A pouch cell has to lie flat on its tray while it is sealed, and thick cells are laid in from above, so whatever holds it down must come right off. From the middle of the holding area, four M4 studs rise from the tray at x ±100, y ±57.5. Their wing nuts are 20 mm across and must never leave the studs. Two fence lips, 9 mm wide and 3 mm high, stand at x ±20 and may be anywhere from front to back. A bow handle has M5 screws at x ±63. The tray is 220 mm wide and 180 deep, with 30 mm free to its left. We make 100 a year.

The nuts stay on, so the plate has to slip past them. On the left, each stud's slot leads to a 21 mm keyhole that a wing nut passes through. On the right, the slots run out through the edge. Slacken the nuts, lift the plate over the fence, push it 20 mm to the left, and it comes straight up.

The plate measures 216 × 140 × 8 mm. In aluminium that is about 0.6 kg, enough to settle on the cell and light enough to lift with one hand. It is milled on both faces so that it lies flat, then anodised.

Two grooves in the underside, 11 mm wide and 3.5 mm deep, run from front to back. They clear the lips wherever the fence stands, so the plate can come down on a thin cell. The slots are 4.5 mm wide for the M4 studs, and two M5 threads take the handle.

The part in build123d (millimetres):

```python
"""Pressure plate. With its wing nuts slack it is pushed to the left and lifted off, so that a thick cell is laid in from above."""

from build123d import *

UP = (0, 0, 1)
RIGHT = (1, 0, 0)
BACK = (0, 1, 0)
SIDES = (1, -1)  # right, left
CLEARANCE = {3: 3.4, 4: 4.5, 5: 5.5, 6: 6.6, 8: 9}
BOW_SCREW_X = 63
PLATEN_W = 216
PLATEN_D = 140
PLATEN_T = 8
KEYHOLE_D, KEYHOLE_SHIFT, LIP_GROOVE = 21, 20, (11, 3.5)  # for the left wing nuts and the lips of the fence
STUDS = [(x, y) for x in (100, -100) for y in (-57.5, 57.5)]
FENCE_X = (-20, 20)
ON_BASE = (Align.CENTER, Align.CENTER, Align.MIN)


def facing(at, way, x=None):
    """A place at a point, with its z along a way."""
    return Plane(at, x_dir=x or (BACK if abs(way[0]) > 0.9 else RIGHT), z_dir=way).location


def block(xs, ys, zs, mode=Mode.ADD):
    with Locations((min(xs), min(ys), min(zs))):
        Box(abs(xs[1] - xs[0]), abs(ys[1] - ys[0]), abs(zs[1] - zs[0]), align=Align.MIN, mode=mode)


def holes(points, way, d, depth):
    with Locations(*[facing(at, way) for at in points]):
        Cylinder(d / 2, depth, align=ON_BASE, mode=Mode.SUBTRACT)


def rounded(place, w, h, r):
    with BuildSketch() as sketch:
        if 2 * r < min(w, h):
            RectangleRounded(w, h, r)
        else:
            SlotOverall(max(w, h), min(w, h), rotation=90 * (h > w))
    return place * sketch.sketch


def pad(at, way, w, h, r, length, mode=Mode.ADD):
    """A rounded rectangle or slot, extruded along a way."""
    extrude(rounded(facing(at, way), w, h, r), length, dir=way, mode=mode)


slot, (groove, depth) = CLEARANCE[4], LIP_GROOVE
with BuildPart() as part:
    pad((0, 0, 0), UP, PLATEN_W, PLATEN_D, 2, PLATEN_T)
    for x, y in STUDS:
        pad((x + KEYHOLE_SHIFT / 2, y, 0), UP, KEYHOLE_SHIFT + slot, slot, slot / 2, PLATEN_T, Mode.SUBTRACT)
    holes([(x + KEYHOLE_SHIFT, y, 0) for x, y in STUDS if x < 0], UP, KEYHOLE_D, PLATEN_T)
    for x in FENCE_X:
        block((x - groove / 2, x + groove / 2), (-PLATEN_D / 2, PLATEN_D / 2), (0, depth), Mode.SUBTRACT)
    holes([(s * BOW_SCREW_X, 0, 0) for s in SIDES], UP, 5, PLATEN_T)

result = part.part
```
